- Links the two stages of a toy car's gear drive. It turns with a plain 2 mm shaft and must not slip on it.
- Positions along the shaft run from the face of the motor's holder.
- Driven by an 18-tooth acetal pinion, module 0.5, 20 degrees, at 0.5 to 5 mm; centres 16.1 mm, for a reduction of about 2.5.
- Drives a 60-tooth acetal gear of the same module, at 4.2 to 5.7 mm; centres 17.5 mm. Its teeth are cut with a profile shift of -0.3.
- Each shaft drifts 0.3 mm either way.
- A bearing plate stands at 10 mm.
- 1.6 mN m at the start and 0.6 mN m at 1,130 rpm, dry, in all weathers.

The centres settle the teeth: 46 for the pinion and 10 for the 60-tooth gear. Both are moulded as one piece, so the torque never has to pass through a press fit.

Both mates are acetal, so this one is nylon; unlike plastics wear less when dry. Nylon swells in damp air, and 46 + 18 teeth need only 16.0 mm, which leaves 0.1 mm for it.

Ten teeth would be thin at the root. A shift of +0.3 thickens them, matches the mate's -0.3 and leaves the centres at 17.5 mm. About 1 mm of nylon remains between these roots and the 1.95 mm press bore.

The large gear is 1.5 mm wide and starts 1.5 mm from the holder. That leaves 1.2 mm to the 60-tooth gear, twice what the drift can close. The whole piece is 5.5 mm long, so the small teeth cover their mate throughout.

The part in build123d (millimetres):

```python
"""Cluster gear. z = 0 is the large gear's outer face, 1.5 mm from the motor's holder; +z points away from the holder."""

from math import acos, cos, pi, radians, sin, tan
from build123d import *

press_bore = 1.95  # 0.05 tight on a plain shaft
lead_in = 0.3
module, pressure_angle = 0.5, 20
big_teeth = 46
small_teeth = 10
small_shift = 0.3  # plus on the small gear, minus on its 60-tooth mate
thinning = 0.03  # off each tooth
gear_face = 1.5
cluster_length = 5.5


def polar(r, angle):
    return r * cos(angle), r * sin(angle)


def gear_outline(teeth, shift=0):
    """Involute teeth with round roots; one tooth points along +x."""
    alpha = radians(pressure_angle)
    pitch_r = module * teeth / 2
    base_r = pitch_r * cos(alpha)
    tip_r = pitch_r + module * (1 + shift)
    foot_r = pitch_r - module * (1 - shift)
    root_r = foot_r - module / 4
    start_r = max(base_r, foot_r)

    def half_tooth(r):
        roll = acos(min(base_r / r, 1))
        return (pi / 2 + 2 * shift * tan(alpha) - thinning / module) / teeth + tan(alpha) - alpha - tan(roll) + roll

    radii = [start_r + (tip_r - start_r) * share for share in (0, 0.15, 0.4, 0.7, 1)]
    step = 2 * pi / teeth
    with BuildSketch() as outline:
        with BuildLine():
            for k in range(teeth):
                middle, foot = k * step, half_tooth(foot_r)
                rising, falling = ([polar(r, middle + way * half_tooth(r)) for r in radii] for way in (-1, 1))
                Spline(rising)
                ThreePointArc(rising[-1], polar(tip_r, middle), falling[-1])
                Spline(falling)
                if foot_r < base_r:
                    Line(polar(foot_r, middle - foot), rising[0])
                    Line(polar(foot_r, middle + foot), falling[0])
                ThreePointArc(polar(foot_r, middle + foot), polar(root_r, middle + step / 2), polar(foot_r, middle + step - foot))
        make_face()
    return outline.sketch


def bore(d, bottom, top, lower=0, upper=0):
    """A hole along z, with a lead-in of that size at its lower and its upper end."""
    r = d / 2
    foot = [(r + lower, bottom), (r, bottom + lower)] if lower else [(r, bottom)]
    head = [(r, top - upper), (r + upper, top)] if upper else [(r, top)]
    with BuildPart() as hole:
        with BuildSketch(Plane.XZ):
            Polygon((0, bottom), *foot, *head, (0, top), align=None)
        revolve(axis=Axis.Z)
    return hole.part


with BuildPart() as gear:
    extrude(gear_outline(big_teeth), amount=gear_face)
    extrude(gear_outline(small_teeth, small_shift), amount=cluster_length)
    add(bore(press_bore, 0, cluster_length, lead_in), mode=Mode.SUBTRACT)

result = gear.part
```
